- Closes a printer's portal bridge from behind and carries the carriage motor.
- Datum: the bridge's rear plane, on the deck, mid width; X right, Z up, mm.
- Bridge: 500 × 160 outside, upper corners cut 11 × 11, opening 440 × 107. Its front sheet's inner face is 34 ahead. The legs are open towards the opening and must be closed too.
- Eight M3 threads: X ±55 and ±165 at Z 149.5; X ±239.5 at Z 22 and 94.
- NEMA 17 motor behind, 48 long, 0.37 kg, at X −224.5, Z 128, shaft forward. Its belt pulls 30 N sideways, 12.5 ahead of the motor's face.
- Rubber buffers inside: M4 at X ±196, Z 150.5.
- Cable clips outside: M4 at X −10, 85 and 180, Z 115.
- Motor lead: 17.5 bush at X −237.5, Z 70.
- Removed for belt changes. 400 a year.

One folded sheet closes the beam and both legs: a flat back with a wall bent forward on each side of the opening. I use 1.5 mm DC01, powder coated.

The side walls reach 33.4 mm forward and stop 0.6 short of the front sheet. The lower edge also stays 0.6 off the deck, so coated faces don't rub when the cover goes on from behind.

The motor mounts straight on the sheet, with a 22.5 hole for its pilot. The belt's 30 N at 12.5 mm is 375 N mm; over screws 31 apart that is 12 N, small for this sheet. Since the motor comes away with the cover, eight screws lay the whole drive open once the belt is slack.

The cover's screw holes are 3.8 for M3, because bridge and cover are folded separately and their errors add. The clips get clinch nuts, so they can be fitted from outside with the cover on.

CAD program (CadQuery, mm):

```python
"""Bridge cover."""

import math
import cadquery as cq

SIDES = (-1, 1)
THIN = 1.5
THICK = 2
SHEET_PLAY = 0.6  # between two folded and coated pieces that must not touch
CLEAR = {2: 2.4, 3: 3.4, 4: 4.5, 5: 5.5}  # clearance holes
CLINCH = {3: (4.2, 6.3, 1.5), 4: (5.4, 7.9, 2), 5: (6.4, 8.7, 2)}  # self-clinching nuts: hole, body, height
BASE = 500
GROMMET_HOLE = 17.5
MOTOR_P = 31
MOTOR_PILOT = 22
BRIDGE_H = 160
BRIDGE_D = 36
BRIDGE_CHAMFER = 11
LEG_W, OPENING_H = 30, 107
X_MOTOR = -224.5
X_AXIS_Z = 128
LIP_SCREW = 10.5  # from the outside to the cover's screws
BRIDGE_COVER_HOLES = [(x, BRIDGE_H - LIP_SCREW) for x in (-165, -55, 55, 165)] + [(i * (BASE / 2 - LIP_SCREW), z) for i in SIDES for z in (22, 94)]
COVER_GROMMET = (-237.5, 70)
CLIP_XS = (-10, 85, 180)
CLIP_Z = 115
X_BUFFER_X = 196
X_BUFFER_Z = 150.5


def grid(a, b):
    """The corners of a rectangle a x b about the origin."""
    return [(i * a / 2, j * b / 2) for i in SIDES for j in SIDES]


def mirrored(half):
    """The corners of an outline that is symmetric in x."""
    return half + [(-x, y) for x, y in half[::-1]]


def make_bridge_cover():
    """Closes beam and legs from behind, and carries the X motor. Origin: its inner face, on the deck."""
    outer, root, foot, wall_top = BASE / 2, BASE / 2 - LEG_W + 2 * THIN, SHEET_PLAY, OPENING_H - THIN
    outline = [(root + 1, OPENING_H), (root + 1, wall_top), (root, wall_top), (root, foot), (outer, foot),
               (outer, BRIDGE_H - BRIDGE_CHAMFER), (outer - BRIDGE_CHAMFER, BRIDGE_H)]
    cover = (
        cq.Workplane("XZ")
        .polyline(mirrored(outline)).close()
        .extrude(-THIN)
        .edges("|Y")
        .filter(lambda e: e.Center().z > BRIDGE_H - BRIDGE_CHAMFER - 1)
        .fillet(2 * THICK)
    )

    # the legs' inner walls
    tip = SHEET_PLAY + THICK - BRIDGE_D
    diagonal = math.sqrt(0.5)
    wall = (
        cq.Workplane("XY", origin=(0, 0, foot))
        .moveTo(root, THIN)
        .threePointArc((root - 2 * THIN * diagonal, -THIN + 2 * THIN * diagonal), (root - 2 * THIN, -THIN))
        .lineTo(root - 2 * THIN, tip)
        .lineTo(root - THIN, tip)
        .lineTo(root - THIN, -THIN)
        .threePointArc((root - THIN * diagonal, -THIN + THIN * diagonal), (root, 0))
        .close()
        .extrude(wall_top - foot)
    )
    cover = cover.union(wall).union(wall.mirror("YZ"))

    return (
        cover
        .pushPoints([(X_MOTOR, X_AXIS_Z)]).hole(MOTOR_PILOT + 0.5, THIN)  # NEMA 17 face
        .pushPoints([(X_MOTOR + x, X_AXIS_Z + z) for x, z in grid(MOTOR_P, MOTOR_P)]).hole(CLEAR[3], THIN)
        .pushPoints(BRIDGE_COVER_HOLES).hole(CLEAR[3] + 0.4, THIN)
        .pushPoints([(i * X_BUFFER_X, X_BUFFER_Z) for i in SIDES]).hole(CLEAR[4], THIN)
        .pushPoints([(x, CLIP_Z) for x in CLIP_XS]).hole(CLINCH[4][0], THIN)
        .pushPoints([COVER_GROMMET]).hole(GROMMET_HOLE, THIN)
    )


result = make_bridge_cover()
```
